When a 166 kg battery pack is rolled home into its tunnel, two spring plungers in the tunnel's roof must latch it without anyone holding them up. Design the piece on the pack's sheet-metal lid that each plunger drops into.

Heights are from the lid. The plunger's 10 mm pin reaches down to 1 mm and lifts by 8 mm; its body ends at 9 mm, and the roof is at 10 mm. The pack arrives moving backwards and may lie up to 1 mm to either side. On a 40° slope it pulls with 1.05 kN, which one latch may have to hold alone. Dirt and water reach the place. Two per machine make 240 a year.

The piece has to do two things in turn: lift the pin, then trap it. A short length of flat bar does both. It is sawn from S235, 70 x 40 x 8 mm, and welded to the lid, which is too thin to hold a pin by itself.

Eight millimetres passes 1 mm under the plunger's body and 2 mm under the roof, and still gives the dropped pin 7 mm of engagement. The leading end is sawn to a 30° ramp, 14 mm long, so rolling the pack home pushes the pin up. The other end is square.

The pin drops into a slot across the bar. It is 12 mm wide, which gives the 10 mm pin 1 mm before and behind. It sits in the middle, with 29 mm of bar to either end. Under the full pull the pin presses on its edge with 1,050 / (10 x 7) = 15 MPa, taken over its width. It meets the straight edge on a line at first and beds in by less than 0.01 mm, so plain mild steel is enough.

A round 12 mm hole may fail to latch. A pack that lies 1 mm to one side uses up all its play and leaves the pin none lengthwise, and the lid closes its bottom, so dirt or ice can hold up a pin that stops only 1 mm above the lid. The slot is therefore open at one side, where water runs out and dirt can be pushed or wiped out, and its mouth is left free of weld. It ends 9 mm past the middle, so a pin that is 1 mm aside still has 3 mm to the slot's end and keeps all its lengthwise play. The 11 mm of bar beyond that end hold the catch in one piece.

The part in FreeCAD (millimetres):

```python
"""Pack catch."""

import math
import FreeCAD as App
import Part
from FreeCAD import Vector

CATCH_L, CATCH_W, CATCH_T, CATCH_RAMP = 70, 40, 8, 30
CATCH_SLOT, CATCH_SLOT_END = 12, 9  # the slot's width, and how far past the middle it ends


def ramped_bar(length):
    """Its ramp lifts a plunger as the pack rolls home."""
    half, ramp = length / 2, CATCH_T / math.tan(math.radians(CATCH_RAMP))
    points = [(-half, 0), (half, 0), (half, CATCH_T), (ramp - half, CATCH_T)]
    corners = [Vector(x, -CATCH_W / 2, z) for x, z in points]
    profile = Part.Face(Part.makePolygon(corners + corners[:1]))
    return profile.extrude(Vector(0, CATCH_W, 0))


def slot():
    r, z = CATCH_SLOT / 2, -CATCH_T
    y_open, y_arc = CATCH_SLOT_END - CATCH_W, CATCH_SLOT_END - r
    a, b = Vector(-r, y_open, z), Vector(r, y_open, z)
    c, d = Vector(r, y_arc, z), Vector(-r, y_arc, z)
    profile = Part.Wire([
        Part.LineSegment(a, b).toShape(),
        Part.LineSegment(b, c).toShape(),
        Part.Arc(c, Vector(0, CATCH_SLOT_END, z), d).toShape(),
        Part.LineSegment(d, a).toShape(),
    ])
    return Part.Face(profile).extrude(Vector(0, 0, 3 * CATCH_T))


catch = ramped_bar(CATCH_L).cut(slot())  # runs out through one side; no weld across its mouth

result = catch
Part.show(result)
```
